- The pressure tube of the cylinder that helps to carry a robot's arm.
- Datum: the floor of the seat in the cylinder's foot. The foot and the head each have an 80 mm seat 4 mm deep, and the two floors are 288 mm apart.
- Four M12 tie rods outside the tube draw foot and head together onto its ends.
- At the head a 68 x 3 O-ring seals against the tube's end face, between 68 and 74 mm diameter.
- Inside runs a 63 mm piston with guide bands and a lip seal that is 64 mm across when free. It goes in from the head end.
- Oil at 140 bar on the head side, 210 bar when the relief lets go; air on the foot side.
- The piston moves at up to 0.32 m/s, all day.
- Weld dust and water outside. 1,000 a year.

Pressure doesn't set this wall; the O-ring does. The end face has to cover 68 to 74 mm, and the seats take 80 mm outside. With the 63 mm bore that makes a wall of 8.5 mm.

At 140 bar the stress at the bore is then 14 x (40² + 31.5²) / (40² − 31.5²) = 60 MPa, and 90 MPa at 210 bar. S355 has ample margin.

I start from drawn tube, so there is little to bore out. The ends are turned square to a length of 288 mm, since the tie rods clamp on them. The outside is 79.96 mm, a sliding fit in both seats. The bore is ground for the lip seal, and the outside is painted between the seats. The end faces and the last 4 mm at each end stay bare, since the fit leaves only 0.02 mm a side and a coat of paint is thicker.

Both mouths open to 65 mm over a 2 mm lead. The free seal is 64 mm, so it enters without catching an edge. The tube has no ports or threads; those belong in the head and the foot.

The model, in FreeCAD:

```python
"""Cylinder barrel."""

import FreeCAD as App
import Part
from FreeCAD import Vector

PLAY = 0.04  # pins and turned spigots are this much under size


def turned(profile):
    """Revolves a profile of (radius, height) about Z."""
    points = [Vector(r, 0, z) for r, z in profile]
    face = Part.Face(Part.makePolygon(points + points[:1]))
    return face.revolve(Vector(0, 0, 0), Vector(0, 0, 1), 360)


CYLINDER_BORE = 63
BARREL_D = 80
FOOT_FACE = 80
HEAD_BACK = 360
BARREL_SEAT = 4
BARREL_LENGTH = HEAD_BACK - FOOT_FACE + 2 * BARREL_SEAT
BARREL = [(CYLINDER_BORE / 2, 2), (CYLINDER_BORE / 2 + 1, 0), (39, 0), ((BARREL_D - PLAY) / 2, 1), ((BARREL_D - PLAY) / 2, BARREL_LENGTH - 1), (39, BARREL_LENGTH),
          (CYLINDER_BORE / 2 + 1, BARREL_LENGTH), (CYLINDER_BORE / 2, BARREL_LENGTH - 2)]

result = turned(BARREL)
Part.show(result)
```
